People lift a 35 kg water chiller by one end, so each of its two carrying handles must bear an upward pull of 350 N, spread over a hand 90 mm wide. The handle stands across the machine's steel roof, which is 290 mm wide and has two 6.6 mm holes for M6 screws, 86 mm to either side of the centreline, with 12 mm washers under their heads. It may rise 95 mm above the roof, works indoors at up to 35 °C, and is needed 6,000 times a year.

A hand must fit under the grip and pull 350 N, so the opening is 152 mm long and 37.5 mm high. The screws hold the handle 86 mm to either side of the middle, so if its feet are free to tilt, the grip bends under 175 × (86 - 22.5) = 11,100 N·mm. It is 8.5 mm deep and about 25.5 mm wide, cored from below by two channels that leave a 3.5 mm top and three ribs. That keeps the walls even, so they cool without sinks. The section modulus is near 143 mm³, which gives 78 MPa. Moist unfilled nylon would yield at about 50 MPa, so I use PA6 with 30% glass, which breaks at about 100 MPa when moist. The screws sit in deep pockets that open upward, with a 4 mm floor and just room for a 12 mm washer. Each pocket breaks out through the sloping shoulder. Its walls taper 1 to 2° up or down, so a plain two-part injection mould makes the handle without slides.

The model, in FreeCAD:

```python
"""Handle."""

import math

import FreeCAD as App
import Part
from FreeCAD import Vector

HANDLE_PITCH = 172
HANDLE_L, HANDLE_W, HANDLE_H, HANDLE_KNEE, HANDLE_LIP, HANDLE_TOP, HANDLE_GAP = 194, 27, 46, 18, 15, 166, 152
GRIP_T, HANDLE_WALL, HANDLE_SEAT = 8.5, 3.5, 4


def rectangle(w, h, z, at=(0, 0), r=0):
    """The wire of a rectangle w x h around at, with corners of radius r."""
    x, y = w / 2 - r, h / 2 - r
    corners = [Vector(at[0] + i * x, at[1] + j * y, z) for i, j in ((1, 1), (-1, 1), (-1, -1), (1, -1))]
    if not r:
        return Part.makePolygon(corners + corners[:1])
    arcs = [Part.makeCircle(r, c, Vector(0, 0, 1), 90 * i, 90 * i + 90) for i, c in enumerate(corners)]
    edges = []
    for i, arc in enumerate(arcs):
        following = arcs[(i + 1) % 4]
        edges += [arc, Part.makeLine(arc.Vertexes[-1].Point, following.Vertexes[0].Point)]
    return Part.Wire(edges)


def drafted(w, h, z0, z1, at=(0, 0), r=0, draft=1):
    """A block w x h at z0 that narrows toward z1."""
    inset = abs(z1 - z0) * math.tan(math.radians(draft))
    start = rectangle(w, h, z0, at, r)
    end = rectangle(w - 2 * inset, h - 2 * inset, z1, at, r - inset if r else 0)
    return Part.makeLoft([start, end], True, True)


def handle_outside():
    x = HANDLE_L / 2
    outline = [(-x, 0), (x, 0), (x, HANDLE_KNEE), (HANDLE_TOP / 2, HANDLE_H), (-HANDLE_TOP / 2, HANDLE_H), (-x, HANDLE_KNEE), (-x, 0)]
    side = Part.Face(Part.makePolygon([Vector(px, -HANDLE_W / 2, pz) for px, pz in outline]))
    body = drafted(HANDLE_L, HANDLE_W, 0, HANDLE_H, r=2)
    body = body.common(side.extrude(Vector(0, HANDLE_W, 0))).removeSplitter()
    long_edges = [e for e in body.Edges if e.CenterOfMass.z > HANDLE_H - 0.01 and e.Length > HANDLE_W]
    return body.makeFillet(2, long_edges)


def handle_inside():
    """The room for the hand, and the channels that core the grip."""
    top = HANDLE_H - GRIP_T
    room = drafted(HANDLE_GAP, 2 * HANDLE_W, 0, top)
    end_edges = [e for e in room.Edges if e.CenterOfMass.z > top - 0.01 and abs(e.CenterOfMass.x) > 1]
    room = room.makeFillet(4, end_edges)
    channels = [drafted(HANDLE_GAP - 1.6, 8.2, top - 5, HANDLE_H - HANDLE_WALL, (0, y), 1) for y in (-5.3, 5.3)]
    return room.multiFuse(channels).removeSplitter()


handle = handle_outside().cut(handle_inside())
for x in (-HANDLE_PITCH / 2, HANDLE_PITCH / 2):
    handle = handle.cut(drafted(15, HANDLE_W - 2 * HANDLE_WALL, HANDLE_H, HANDLE_SEAT, (x, 0), 2))
    handle = handle.cut(drafted(15, HANDLE_W - 2 * HANDLE_WALL - 1, HANDLE_H, HANDLE_LIP, (1.06 * x, 0), 1))  # opens the pocket down to its lip
    handle = handle.cut(Part.makeCylinder(6.6 / 2, HANDLE_SEAT, Vector(x, 0, 0)))

result = handle.removeSplitter()
Part.show(result)
```
